- Stands a small upright gear motor over a hole in a robot's base plate, output downward.
- Plate: aluminium, 20 mm thick, with a 52 mm bore and four M3 threads on a 67 mm circle.
- Reducer: a nose of 47 mm, 16 mm long, below a collar of 72 mm that is 4 mm thick and has eight holes on the same 67 mm circle. The output face lies 18 mm below the collar's underside.
- Height: the output face has to end up 5 mm below the plate's top, for the shaft under it.
- The output must run true with the plate's bore.
- The drive weighs 1 kg, turns with 3 N m peak and gives off 16 W, most of which has to leave through the plate.
- 150 a year.

The height follows from the reducer: 18 − 5 = 13 mm between plate and collar. A ring of 6061 fills this and leads the motor's heat into the plate over its whole face.

It is turned from thick tube. A spigot of 51.97 mm, 4 mm long, drops into the plate's bore, and the 47 mm bore takes the reducer's nose. Both are cut in one chucking, so the output runs true with the plate. At the spigot 2.5 mm of wall is left.

The outside is 72 mm, like the collar. Four 3.4 mm holes on the 67 mm circle let long M3 screws pass through collar and ring into the plate, so the ring needs no threads of its own. At 1.2 kN each, friction holds 4 × 1,200 × 0.12 × 0.0335 = 19 N m, well over the 3 N m peak. Bore and spigot have 0.5 mm lead-ins.

The part in FreeCAD (millimetres):

```python
"""Drive adapter. Carries the gear motor over the base plate's bore"""

import FreeCAD as App
import Part
from FreeCAD import Vector
import math

LEAD = 0.5  # lead-in of bores and spigots
SLIP = 0.03  # comes off a spigot that is pushed in by hand
CLEAR = {3: 3.4, 4: 4.5, 5: 5.5, 6: 6.6}
TOOL_REDUCER = dict(nose=47, collar=72, circle=67, first=45)
ADAPTER_H, ADAPTER_SPIGOT = 13, (52, 4)


def polar(radius, angle):
    return radius * math.cos(math.radians(angle)), radius * math.sin(math.radians(angle))


def circle_of(diameter, count, first=0):
    return [polar(diameter / 2, first + 360 * k / count) for k in range(count)]


def at_height(points, z):
    return [Vector(x, y, z) for x, y in points]


def drill(shape, points, diameter, depth):
    """A hole down from each point."""
    return shape.cut([Part.makeCylinder(diameter / 2, depth, p, Vector(0, 0, -1)) for p in points])


def half_section(*points):
    """The outline of a round piece, as (radius, z)."""
    corners = [Vector(r, 0, z) for r, z in points]
    return Part.Face(Part.makePolygon(corners + corners[:1]))


ADAPTER_HOLES = circle_of(TOOL_REDUCER["circle"], 4, TOOL_REDUCER["first"])


def adapter_section():
    bore, rim = TOOL_REDUCER["nose"] / 2, TOOL_REDUCER["collar"] / 2
    spigot, end = (ADAPTER_SPIGOT[0] - SLIP) / 2, -ADAPTER_SPIGOT[1]
    return half_section((bore, end), (spigot - LEAD, end), (spigot, end + LEAD), (spigot, 0), (rim, 0), (rim, ADAPTER_H), (bore + LEAD, ADAPTER_H), (bore, ADAPTER_H - LEAD))


adapter = adapter_section().revolve(Vector(0, 0, 0), Vector(0, 0, 1), 360)
adapter = drill(adapter, at_height(ADAPTER_HOLES, ADAPTER_H), CLEAR[3], ADAPTER_H)

result = adapter
Part.show(result)
```
